The wafer lift of a tabletop mask aligner climbs on a steel M10 x 1 screw, and this part turns the screw's rotation into travel. It belongs to the lift table, an aluminium plate 12 mm thick with a 16 mm hole on the screw's axis. Round it, on a 26 mm circle, the table has four 3.4 mm holes for M3 x 10 screws, on the x and y axes and counterbored 7.5 mm deep from above. Datum is the table's underside. With the lift down, the thread reaches from 11 mm below it to 34 mm above; the table then rises 22.5 mm. The next plate lies 4 mm below the table and has a 36 mm hole round the screw.

Three preloaded bushes already guide the table, so the part must not force it sideways. The drive pushes up with 300 N, or 600 N at stall, at 3 mm/s. The height must hold with the motor off. We build 40 machines a year, with one in each.

The nut always pushes the table up, so I put a flange under it: the force goes straight into the plate, and four M3 screws only keep the nut from turning or dropping. The flange is 34 mm across and 6 mm thick, and dips into the 36 mm hole below with 1 mm to spare all round.

The spigot is 15.8 mm in a 16 mm hole. That 0.1 mm all round lets the nut settle on the screw's line before the screws are tightened.

The thread is 17 mm long. At the top of the travel it ends 11 mm above the table's underside, where the screw still has 11.5 mm. Each turn bears on about 16 mm², so 600 N / (17 x 16 mm²) = 2.2 N/mm², low for bronze on steel. The thread's slope, 1 / (π x 9.35) = 0.034, lies well under their friction, so the lift stays put without current.

It is turned from CuSn12, with spigot, flange seat and thread cut in one chucking, so the thread stands square to the seat.

CAD program (FreeCAD, mm):

```python
"""Feed nut."""

import math
import FreeCAD as App
import Part
from FreeCAD import Vector

UP = Vector(0, 0, 1)
DOWN = Vector(0, 0, -1)


def ring(radius, count, z, start=0):
    angles = [math.radians(start + 360 * k / count) for k in range(count)]
    return [Vector(radius * math.cos(a), radius * math.sin(a), z) for a in angles]


FEED_D = 10
LIFT_TABLE_T = 12
FEED_NUT_D, FEED_NUT_FLANGE, FEED_NUT_T = 16, 34, 6
SCREW_D, SCREW_LENGTH, SCREW_SINK = 3, 10, 7.5
FEED_NUT_SCREWS = ring(13, 4, LIFT_TABLE_T - SCREW_SINK)


def bore(d, depth, start):
    return Part.makeCylinder(d / 2, depth, start, DOWN)


def turned(profile):
    """A profile of (radius, z), revolved about z."""
    points = [Vector(r, 0, z) for r, z in profile]
    section = Part.Face(Part.makePolygon(points + points[:1]))
    return section.revolve(Vector(0, 0, 0), UP, 360)


def stepped(start, *steps, edge=0.3):
    """A shaft along z from start: each step is (diameter, the z at which it ends); both ends are chamfered."""
    profile, z = [], start
    for d, end in steps:
        profile += [(d / 2, z), (d / 2, end)]
        z = end
    first, last = profile[0][0], profile[-1][0]
    return turned([(0, start), (first - edge, start), (first, start + edge), *profile[1:-1], (last, z - edge), (last - edge, z), (0, z)])


nut = stepped(-FEED_NUT_T, (FEED_NUT_FLANGE, 0), (FEED_NUT_D - 0.2, LIFT_TABLE_T - 1))
nut = nut.cut(bore(FEED_D, 30, Vector(0, 0, 15)))
for point in FEED_NUT_SCREWS:
    nut = nut.cut(bore(SCREW_D, SCREW_LENGTH + 3 * SCREW_D, point))

result = nut
Part.show(result)
```
